Two sliding followers in an automaton each run between a pair of upright guide plates. The plates are held at their feet and heads. Midway up they can spread, and then the follower tilts and jams. Stop that.

Datum: x from the right follower's centreline, y back from the rear face of the frame that carries the guides. The guide plates are 3 mm thick, centred on x -58.15, -49.85, -4.15 and 4.15. Each has an arm reaching back to y 7.8, with a level slot for 3 mm stock from there to y 3.8.

A 6 mm rod runs along x at y 11.8; its top is 1 mm below the slots. A turning hub passes 2.5 mm above them, also near y 11.8.

The spreading force is up to about 15 N a plate. Your piece comes in from behind, by hand, without glue. Indoors; 5,000 a year.

One piece can hold all four guide plates, and so also fixes the distance between the two pairs. It is a level bar of 3 mm laser-cut plywood, 88 mm long and 11.8 mm deep. That thickness fits between the rod and the hub without touching either.

The bar halves into the plates. Its front edge has four notches, 2.95 mm wide and 3.8 mm deep, which meet the 4 mm slots in the arms. Pushed home, the front edge rests on the frame at y 0, so the bar can't go in crooked.

The notches are 0.05 mm under the plate's thickness and grip it. Between the two notches of a pair stands a tongue 5.35 mm wide, which sets the follower's gap. The wood outside the notches stops the plates from spreading. It is 6.4 mm wide at the narrower end, where 15 N is under 1 MPa in shear. Behind the notches 8 mm of wood remains, so the bar stays stiff.

The part in OpenSCAD (millimetres):

```openscad
// Upper bar. Halves into the arms of the guide plates (forks) from behind, up to the frame (portal), and keeps each pair together.
//
// Here y 0 is the bar's rear edge; the frame's rear face, the brief's y 0, lies at y -11.8.

$fn = 96;

PLY = 3;
SNUG = 0.05;
RUN = 0.3;  // play in running holes and guides
FLOAT = 0.2;  // end float on each side of a moving piece
FOOT_R = 1.5;
MODULE = 2;
CAM_TEETH = 27;
CAM_X = [-MODULE * CAM_TEETH, 0];
CAM_Y = -18;
PORTAL_Y = CAM_Y + PLY + FLOAT;
STEM_W = 5;
FORK_GAP = STEM_W + RUN;
BAR_X = [-66, 22];
BAR_Y = [PORTAL_Y + PLY, 0];
HALVING_Y = -8;
FORK_X = [for (x = CAM_X) for (side = [-1, 1]) x + side * (FORK_GAP + PLY) / 2];
eps = 0.01;

module patch(left, right, bottom, top, radius) {
    offset(r = radius)
        offset(delta = -radius)
            translate([left, bottom])
                square([right - left, top - bottom]);
}

// Notches from below the bar's front edge up to y = top.
module notches(xs, top, width) {
    for (x = xs)
        translate([x - width / 2, BAR_Y[0] - eps])
            square([width, top - BAR_Y[0] + eps]);
}

linear_extrude(height = PLY)
    difference() {
        patch(BAR_X[0], BAR_X[1], BAR_Y[0], BAR_Y[1], FOOT_R);
        notches(FORK_X, HALVING_Y, PLY - SNUG);
    }
```
